Each of four gas taps draws from a common square manifold through a short stub, 800 stubs a year in all. The manifold's flat face has an 8 mm hole in a 3 mm wall. The tap's inlet begins 18 mm in front of that face and takes ¼ inch tube (6.35 mm) 6 mm deep, sealed by a compression nut with an olive. That nut is 14 mm long, 8 mm of it on the tap's thread, and must slide back far enough to free the tap. The stub passes natural gas for 3.25 kW at up to 50 mbar and also steadies the tap in a hot housing.

A compression nut seals whatever way the tap faces, so the stub only has to look like the end of a ¼ inch tube. It is turned and drilled from stainless 304 bar, which welds to the manifold.

A 7.9 mm spigot, 2 mm long, centres it in the manifold's hole. A 12 mm collar, 3 mm thick, lies on the face and gives the weld a solid edge. From there the 6.35 mm stub runs out to 24 mm, which puts 6 mm into the tap.

The tightened nut begins 12 mm from the manifold. It can slide back 9 mm to the collar, more than the 8 mm of thread it has to leave.

The bore is 4 mm, which leaves a wall of 1.2 mm under the olive. 3.25 kW is about 0.09 l/s of gas, so it flows at 7 m/s and loses only about 0.2 mbar of velocity pressure.

The model, in FreeCAD:

```python
"""Tap boss."""

import FreeCAD as App
import Part
from FreeCAD import Vector

TAP_Y = 627
TAP_L = 50
MANIFOLD_Y = 584
PIPE_D = 6.35
PIPE_SEAT = 6

r, end = PIPE_D / 2, TAP_Y - TAP_L / 2 + PIPE_SEAT - MANIFOLD_Y

spigot = Part.makeCylinder(3.95, 2, Vector(0, 0, -2))
flange = Part.makeCylinder(6, 3)
pipe = Part.makeCylinder(r, end - 0.3)
tip = Part.makeCone(r, r - 0.3, 0.3, Vector(0, 0, end - 0.3))
bore = Part.makeCylinder(2, end + 4, Vector(0, 0, -3))

boss = flange.multiFuse([spigot, pipe, tip]).cut(bore).removeSplitter()

result = boss
Part.show(result)
```
